An elastic cord holds the top of a golf bag in its cradle. This piece ends one half of the cord and hooks into the other half.

- Its own cord: 4.5 mm, two parallel strands 13.5 mm apart, each ending in a knot about 11 mm across. The knots must be hidden, but can be threaded and tied by hand.
- The other half is a closed loop of the same cord. It must go on with one hand, in gloves, and not jump off when the cord slackens for a moment.
- Pull: up to 50 N in all.
- No edge may scratch the bag or catch clothing.
- Sun, rain and frost.
- 5,000 a year.

The shape is a small box with a hook on its front. The box is 29.6 x 16.6 mm and 14.8 mm high, open below. Two 4.6 mm holes in its back let the strands in, and the knots, too big for the holes, pull against a 2.3 mm wall. A plain knot is about 2.5 cords across, or 11 mm, and two of them 13.5 mm apart take 24.5 mm. So their room is 12 mm long and 25 mm wide, and reaches 6 mm above the cord's middle. A box 12.6 mm long and 13 mm high would leave it 3 mm too short and 1.3 mm too low.

The hook curls round until its tip leaves about 11 mm to the box. One 4.5 mm cord slips through that easily, but a slack loop has to turn a corner to get out. Inside, the throat is 20 mm high with round ends, so the cord is not nipped.

The arm that joins the hook to the box is the weak place. At 50 N the pull passes up to 13 mm from it, which gives about 29 MPa in a section 14.8 mm wide and 3.5 mm thick at its thickest, with rounded edges. PA6-GF30 carries that, wet or cold. The mould parts 1 mm above the underside, where the lower rounding ends, and one slide forms the cord holes.

All edges along the top and underside of the box and the hook are rounded by 1 mm, also those round the mouth of the knots' room. Left sharp, they could scratch the bag, catch clothing and chafe the loop.

The part in build123d (millimetres):

```python
"""Cord hook. x runs out along the cord's middle, from the box that holds its knots."""

import math
from build123d import *

DRAFT = 1  # mouldings
SIDES = (1, -1)  # right, left
UPPER_ARM = dict(
    high=32, swing=23,
    foot=[(-12.4, -25.55), (7.74, -5.42, 9.3), (11.1, 1.8), (1, 12, 7), (-25, 43, 90), (-47, 61), (-76, 50), (-50, 10, 120), (-37, -27)],
    top=[(-12.5, -25.1), (7.4, -5.2, 8.9), (10.6, 1.7), (0.7, 11.7, 6.6), (-25.3, 42.6, 90), (-47, 60.4), (-58, 56.1), (-29, 17, 120), (-21, -25.5)],
    pad=[(-46, -25), (-21, -22.5), (-29, 17), (-57, 52), (-82, 43)],
    ribs=[(-33, -17, 0), (-37, -3, 0), (-43, 11, 0), (-50, 24, 0), (-59, 36, 0)],
    cord=((-59, 56.2, 9), 115, 13.5))
CORD_D = 4.5


def oblong(x0, x1, y0, y1, radius=0):
    return [(x0, y0, radius), (x1, y0, radius), (x1, y1, radius), (x0, y1, radius)]


def corners(points):
    """Each corner with its radius and the directions in and out of it."""
    spots = [Vector(p[0], p[1]) for p in points]
    return [(p, points[k][2] if len(points[k]) > 2 else 0, (p - spots[k - 1]).normalized(), (spots[(k + 1) % len(spots)] - p).normalized())
            for k, p in enumerate(spots)]


def inset(points, by):
    hand = math.copysign(1, sum(a[0] * b[1] - b[0] * a[1] for a, b in zip(points, [*points[1:], points[0]])))
    moved = []
    for p, radius, a, b in corners(points):
        q = p + Vector(-a.Y - b.Y, a.X + b.X) * (hand * by / (1 + a.dot(b)))
        moved.append((q.X, q.Y, radius and max(radius - by * hand * math.copysign(1, a.cross(b).Z), 0.3)))
    return moved


def outline(points, z=0, plane=Plane.XY):
    bends = []
    for p, radius, a, b in corners(points):
        half = math.radians(a.get_angle(b)) / 2
        crest = p + (b - a).normalized() * (radius / math.cos(half) - radius) if radius else None
        bends.append((p - a * (radius * math.tan(half)), crest, p + b * (radius * math.tan(half))))
    edges = []
    for (start, crest, end), (onward, _, _) in zip(bends, [*bends[1:], bends[0]]):
        if crest is not None:
            edges.append(Edge.make_three_point_arc(start, crest, end))
        if (onward - end).length > 1e-5:
            edges.append(Edge.make_line(end, onward))
    return Face(Wire(edges)).moved(plane.offset(z).location)


def slope(angle):
    return math.tan(math.radians(angle))


def lofted(*levels, plane=Plane.XY):
    """The solid through outlines (z, points)."""
    return Solid.make_loft([outline(points, z, plane).outer_wire() for z, points in levels], ruled=True)


def prism(points, z0, z1, draft=DRAFT, plane=Plane.XY):
    """It has its size at z0 and narrows toward z1."""
    if draft:
        return lofted((z0, points), (z1, inset(points, abs(z1 - z0) * slope(draft))), plane=plane)
    return Solid.extrude(outline(points, z0, plane), plane.z_dir * (z1 - z0))


def peg(at, d, z0, z1, draft=DRAFT, plane=Plane.XY):
    foot = Plane(plane.from_local_coords((at[0], at[1], z0)), plane.x_dir, plane.z_dir * (z1 - z0))
    high = abs(z1 - z0)
    return Solid.make_cone(d / 2, d / 2 - high * slope(draft), high, foot) if draft else Solid.make_cylinder(d / 2, high, foot)


def pad(points, z0, z1, draft=DRAFT, plane=Plane.XY, mode=Mode.ADD):
    add([prism(p, z0, z1, draft, plane) for p in (points if isinstance(points[0], list) else [points])], mode=mode)


def pocket(points, z0, z1, draft=DRAFT, plane=Plane.XY):
    pad(points, z0, z1, draft, plane, Mode.SUBTRACT)


def boss(places, d, z0, z1, draft=DRAFT, plane=Plane.XY, mode=Mode.ADD):
    add([peg(at, d, z0, z1, draft, plane) for at in places], mode=mode)


def hole(places, d, z0, z1, draft=0, plane=Plane.XY):
    boss(places, d, z0, z1, draft, plane, Mode.SUBTRACT)


box = oblong(-10.3, 6.3, -14.8, 14.8, 5)  # round two knots, each 11 mm across
bill = [(0, 7, 1), (32, 7, 12), (32, -20, 12), (17, -20, 1.5), (17, -16.5, 1.5), (28.5, -16.5, 8.5), (28.5, 3.5, 8.5), (0, 3.5, 1)]  # its root lies in the box
with BuildPart() as hook:
    pad([box, bill], -6.5, 8.3)
    pocket(inset(box, 2.3), -6.5, 6)
    hole([(s * UPPER_ARM["cord"][2] / 2, 0) for s in SIDES], CORD_D + 0.1, -12, -6, plane=Plane.YZ)
    fillet(hook.faces().sort_by(Axis.Z)[0].edges() + hook.faces().sort_by(Axis.Z)[-1].edges(), 1)  # spares the bag, clothing and the loop

result = hook.part
```
